- A toy quadcopter holds its height by a tiny air-pressure sensor on its circuit board. Draughts from the rotors and light would disturb the reading, but slow pressure changes must get through.
- This part covers the sensor.
- Datum: the underside of a deck above the board. The board's top face lies 4.6 mm below it.
- A round cup under the deck, 5.1 mm wide inside and 2.5 mm deep, sits right over the sensor.
- The part goes into the cup before the deck is lowered onto the board. It must stay there upside down, without glue that could reach the sensor.
- It must not press hard on the sensor's lid.
- 50,000 a year.

Open-cell foam lets pressure through slowly and breaks up gusts, and it is soft enough to rest on the sensor. It must be black, as pale foam would let light through. A plain disc can be cut from strip with a simple steel-rule die, with no adhesive layer.

The disc is 5.5 mm across, 0.4 mm more than the cup, so it grips by its own spring and stays put while the deck is turned over.

It is 5 mm tall in a gap of 4.6 mm. The squeeze of 0.4 mm, 8 % of its height, closes the gap round the sensor even if the deck sits a little high. Over the sensor's lid the foam simply gives further.

The model, in FreeCAD:

```python
"""Barometer foam. Open-cell and without adhesive: the deck's cup holds it, and it gives over the sensor's lid.

Drawn unsqueezed, standing on the board's top face at z = 0; the deck's underside is at z = 4.6.
"""

import FreeCAD as App
import Part
from FreeCAD import Vector

FOAM_D = 5.5
FOAM_T = 5

foam = Part.makeCylinder(FOAM_D / 2, FOAM_T, Vector(0, 0, 0))

result = foam
Part.show(result)
```
